- Job: the floor of a wooden toy tank's hull. It locates the upright panels listed here.
- Datum: middle of the deck, x aft, y across. All neighbours are 3 mm thick.
- Hull sides: inner faces at y = ±34.5, running from x = -65 to 65. Each has two slots, 11.25 x 3.25 mm, at x = ±27.
- Turret walls on top: centred at (-22.5, 0), (60.5, 0) and (19, ±22). Each has a tenon 10 mm wide and 3 mm long.
- Two motor plates on top, at y = ±10.9, with 3 mm long tenons: 8 mm wide at x = -4 and 12 mm wide at x = 18.
- Two braces below, across the hull at x = ±16, each with a 10 mm wide tenon at y = 0.
- Load: the 170 g toy, and a child's 50 N squeeze across the hull.
- Indoors, glued by children. The top must look coloured without paint.
- 3,000 a year.

Everything meets this panel at right angles, so a flat board with slots does the whole job. I laser-cut it from 3 mm MDF with a coloured foil on the upper face.

The body is 130 x 69 mm and fills the space between the hull sides. Two 11 mm tabs on each long edge reach out to 75 mm, flush with the sides' outer faces.

Each tenon gets a through mortise with 0.25 mm of play in both directions, which the glue fills: 10.25 x 3.25 mm for the walls and braces, 8.25 and 12.25 mm long for the motor plates. The unequal pair lets the motor in one way round only.

The mortises crowd in two places. Between the front wall's and the forward brace's there is 3.25 mm of board, and behind the rear wall's there is 2.9 mm. Both strips are backed by the panels glued into them. The squeeze acts in the plane of the board, where it is stiff.

The part in build123d (millimetres):

```python
"""Deck."""

from build123d import *

BOARD = 3  # MDF, sold with an orange foil on one face
PLAY = 0.25  # of a tab in its slot, filled by glue
TAB = 10  # tenons of the turret's walls and of the braces
HULL_L = 130
HULL_W = 75
DECK_TAB = 11
DECK_TAB_PITCH = 54
BRACE_PITCH = 32
TURRET_L = 86
TURRET_W = 47
TURRET_FRONT = -24
PLATE_TENONS = ((-4, 8), (18, 12))  # x and length; unlike, so that the drive enters the deck one way round only
CASE_T = 18.8
DECK_W = HULL_W - 2 * BOARD
TURRET_X = TURRET_FRONT + TURRET_L / 2
PLATE_PITCH = CASE_T + BOARD

with BuildPart() as deck:
    with BuildSketch():
        Rectangle(HULL_L, DECK_W)
        with GridLocations(DECK_TAB_PITCH, 0, 2, 1):
            Rectangle(DECK_TAB, HULL_W)
        with Locations((TURRET_X, 0)):  # mortises for the turret's four walls
            with GridLocations(0, TURRET_W - BOARD, 1, 2):
                Rectangle(TAB + PLAY, BOARD + PLAY, mode=Mode.SUBTRACT)
            with GridLocations(TURRET_L - BOARD, 0, 2, 1):
                Rectangle(BOARD + PLAY, TAB + PLAY, mode=Mode.SUBTRACT)
        for x, length in PLATE_TENONS:  # for the motor plates
            with Locations((x, 0)), GridLocations(0, PLATE_PITCH, 1, 2):
                Rectangle(length + PLAY, BOARD + PLAY, mode=Mode.SUBTRACT)
        with GridLocations(BRACE_PITCH, 0, 2, 1):  # for the braces
            Rectangle(BOARD + PLAY, TAB + PLAY, mode=Mode.SUBTRACT)
    extrude(amount=BOARD)

result = deck.part
```
